Our soccer robot guides the ball between two upright, free-turning rollers at its front corners. Please design the part that one roller turns on.

It stands between two horizontal plates whose facing sides are 120 mm apart, and helps to tie them together. Each plate is 4 mm thick and has a hole on the roller's axis, countersunk from outside for an M4 flat-head screw.

The acetal roller is 34 mm across and 110 mm long, with a 12.2 mm bore. It rests on a 2.5 mm nylon washer on the lower plate. It must not climb, but needs 1 mm above it to grow.

A shot or another robot can press on the roller with 1,000 N from the side, anywhere along it. It runs dry, indoors, among carpet fibres. We need eight a year.

The pin is a plain shaft and a plate spacer in one. Bright 303 stainless bar, 12 mm across, leaves 0.2 mm in the roller's bore. It needs no turning on its running face and won't rust under a dry roller.

With 1,000 N at mid-length the bending moment is 1,000 x 120 / 4 = 30 N m. On a section modulus of 170 mm³ that gives 177 N/mm², below the steel's yield of about 240.

Both ends are faced to 120 mm, chamfered 0.5 mm and tapped M4, 10 mm deep, for the plates' screws. A groove 9 mm across for a standard clip starts 113.5 mm up: washer, roller and the 1 mm for growth. It lies near the end, where even a load at the roller's top gives less than 1,000 N x 6.5 mm = 6.5 N m, and 2.5 mm of wall remains round the thread.

CAD program (FreeCAD, mm):

```python
"""Roller pin."""

import FreeCAD as App
import Part
from FreeCAD import Vector

PITCH = {3: 0.5, 4: 0.7, 5: 0.8, 6: 1.0}
TAP_DEEP = 10  # M4 in each end of the pin
POST_H = 120
ROLLER_L = 110
ROLLER_PIN_D = 12
ROLLER_WASHER_T = 2.5
ROLLER_CLIP = (9, 18.5, 1.1)  # DIN 6799: groove, outside, thickness
ROLLER_CLIP_Z = ROLLER_WASHER_T + ROLLER_L + 1  # room for the acetal to grow
UP = Vector(0, 0, 1)
DOWN = Vector(0, 0, -1)


def drilled(shape, places, d, deep):
    holes = [Part.makeCylinder(d / 2, deep, point, way * -1) for point, way in places]
    return shape.cut(holes)


def tapped(shape, places, d, deep=TAP_DEEP):
    """Blind threads, drilled three pitches deeper."""
    shape = drilled(shape, places, d, deep)
    return drilled(shape, places, d - PITCH[d], deep + 3 * PITCH[d])


POST_TAPS = [(Vector(0, 0, POST_H), UP), (Vector(0, 0, 0), DOWN)]

pin = Part.makeCylinder(ROLLER_PIN_D / 2, POST_H)
pin = pin.makeChamfer(0.5, [e for e in pin.Edges if isinstance(e.Curve, Part.Circle)])

# groove for the clip
groove_t = ROLLER_CLIP[2] + 0.1
groove_at = Vector(0, 0, ROLLER_CLIP_Z)
groove = Part.makeCylinder(ROLLER_PIN_D, groove_t, groove_at)
groove = groove.cut(Part.makeCylinder(ROLLER_CLIP[0] / 2, groove_t, groove_at))
pin = pin.cut(groove)

pin = tapped(pin, POST_TAPS, 4)

result = pin
Part.show(result)
```
